A driverless pallet truck carries its control box and sensors, about 45 kg, high up between two posts; this is the left one, 200 a year. Heights are from the floor, and Y runs toward the forks from the lower fixing line. The post bolts to the frame with M10 pairs, 80 mm apart, centred at heights 300 and 660, and to the box at y = 350, heights 1,660 and 1,892. Both faces lie in one upright plane, with 10 mm pads between, welded to the post and tapped M10, and a battery housing rises past them. Cables must pass inside, entering at 660 and leaving at 1,660. The outer side takes a light strip with M4 screws at y = 335, heights 1,440 and 1,945, and a stop button sits facing up and toward the rider near height 1,150. People may push the box with 500 N.

A closed tube carries the load and hides the cables, so I use 80 × 50 mm with a 4 mm wall and the long side fore and aft. Half the push, at the box's middle, makes about 270 N m at the upper frame fixing, and the overhanging box adds at most 80. Over 19,100 mm³, with the corners rounded, that is 18 MPa. The size is for stiffness, since sensors must not sway, and S235 is enough.

The post is cranked 48 degrees between heights 965 and 1,280, with two bends of 240 mm radius. That is three times the depth, so the walls don't buckle in the bend. Between them 257 mm stay straight, and the 32 mm opening for the stop button sits there on a flat face.

Holes are drilled after bending, so they are true to the bent shape: 12 mm for the M10 tips, 24 mm for the cables, 10 mm for the strip's lead, and M4 threads for strip and button plate.

The model, in build123d:

```python
"""Left post. Z is the height from the floor, the lower fixing line is at Y = 120, and +X points to frame and box."""

from math import radians, tan
from build123d import *

SIDES = (-1, 1)
CUT = Mode.SUBTRACT
POST, POST_WALL, POST_R, POST_BEND_R = (50, 80), 4, 8, 240
POST_Y, POST_CRANK, POST_ANGLE, POST_FOOT, POST_KNEE, POST_TOP = 120, 350, 48, 75, 965, 1972
PAD_PITCH = 80
FOOT_PADS = (300, 660)
BOX_PADS = (1660, 1892)
MAST_Y = POST_Y + POST_CRANK
STOP_Z = 1120
STRIP_Y = 455
STRIP_SCREWS = (1440, 1945)
STRIP_LEAD_Z = 1500
STOP_PITCH = 52
STOP_HOLE = 32
WAYS = {"X": (Plane.YZ, Vector(1, 0, 0)), "Y": (Plane.XZ, Vector(0, 1, 0)), "Z": (Plane.XY, Vector(0, 0, 1))}


def disc(d, at=(0, 0)):
    return Face(Wire.make_circle(d / 2, Plane(origin=at)))


def pair(pitch, at=(0, 0), upright=False):
    return [(at[0], at[1] + s * pitch / 2) if upright else (at[0] + s * pitch / 2, at[1]) for s in SIDES]


def slab(sketch, axis, a, b, mode=Mode.ADD, on=Location()):
    """Extrudes one or several sketches along an axis, from a to b; on shifts and turns the feature."""
    plane, way = WAYS[axis]
    faces = [on * Location(way * a) * plane.location * face for face in (sketch if isinstance(sketch, list) else [sketch])]
    extrude(faces, amount=b - a, dir=(on * Location(way)).position - on.position, mode=mode)


def rod(d, axis, a, b, at=(0, 0), mode=Mode.ADD, on=Location()):
    slab(disc(d, at), axis, a, b, mode, on)


def toward(point, way, x=None):
    """A place whose Z axis points the given way."""
    return Location(Plane(origin=point, z_dir=way, x_dir=x))


def on_crank(x):
    """The middle of the upper face of a post's crank."""
    return Pos(x, POST_Y + (STOP_Z - POST_KNEE) * tan(radians(POST_ANGLE)), STOP_Z) * Rot(90 - POST_ANGLE, 0, 0) * Pos(0, 0, POST[1] / 2)


def pad_screws(heights, y):
    return [p for z in heights for p in pair(PAD_PITCH, (y, z), upright=True)]


def post_path():
    return [(POST_Y, POST_FOOT), (POST_Y, POST_KNEE), (MAST_Y, POST_KNEE + POST_CRANK / tan(radians(POST_ANGLE))), (MAST_Y, POST_TOP)]


def post_holes(side):
    """Diameter, mouth and whether it is tapped: room for the screws' tips, cable ways, the light strip's screws, and the opening and screws for the stop button's plate."""
    inner, outer = [lambda y, z, way=way: toward((way * POST[0] / 2, y, z), (way, 0, 0)) for way in (-side, side)]
    return [*[(12, inner(*at), False) for at in pad_screws(FOOT_PADS, POST_Y) + pad_screws(BOX_PADS, MAST_Y)], (24, inner(POST_Y, FOOT_PADS[1]), False), (24, inner(MAST_Y, BOX_PADS[0]), False),
            *[(4, outer(STRIP_Y, z), True) for z in STRIP_SCREWS], (10, outer(STRIP_Y, STRIP_LEAD_Z), False), (STOP_HOLE, on_crank(0), False),
            *[(4, on_crank(0) * Pos(*at), True) for at in pair(STOP_PITCH, upright=True)]]


side = -1

with BuildPart() as p:
    with BuildLine(Plane.YZ) as path:
        FilletPolyline(*post_path(), radius=POST_BEND_R)
    with BuildSketch(Plane.XY.offset(POST_FOOT)), Locations((0, POST_Y)):
        RectangleRounded(*POST, POST_R)
        RectangleRounded(POST[0] - 2 * POST_WALL, POST[1] - 2 * POST_WALL, POST_R - POST_WALL, mode=CUT)
    sweep(path=path.line)
    for d, place, _ in post_holes(side):
        rod(d, "Z", -10, 5, mode=CUT, on=place)

result = p.part
```
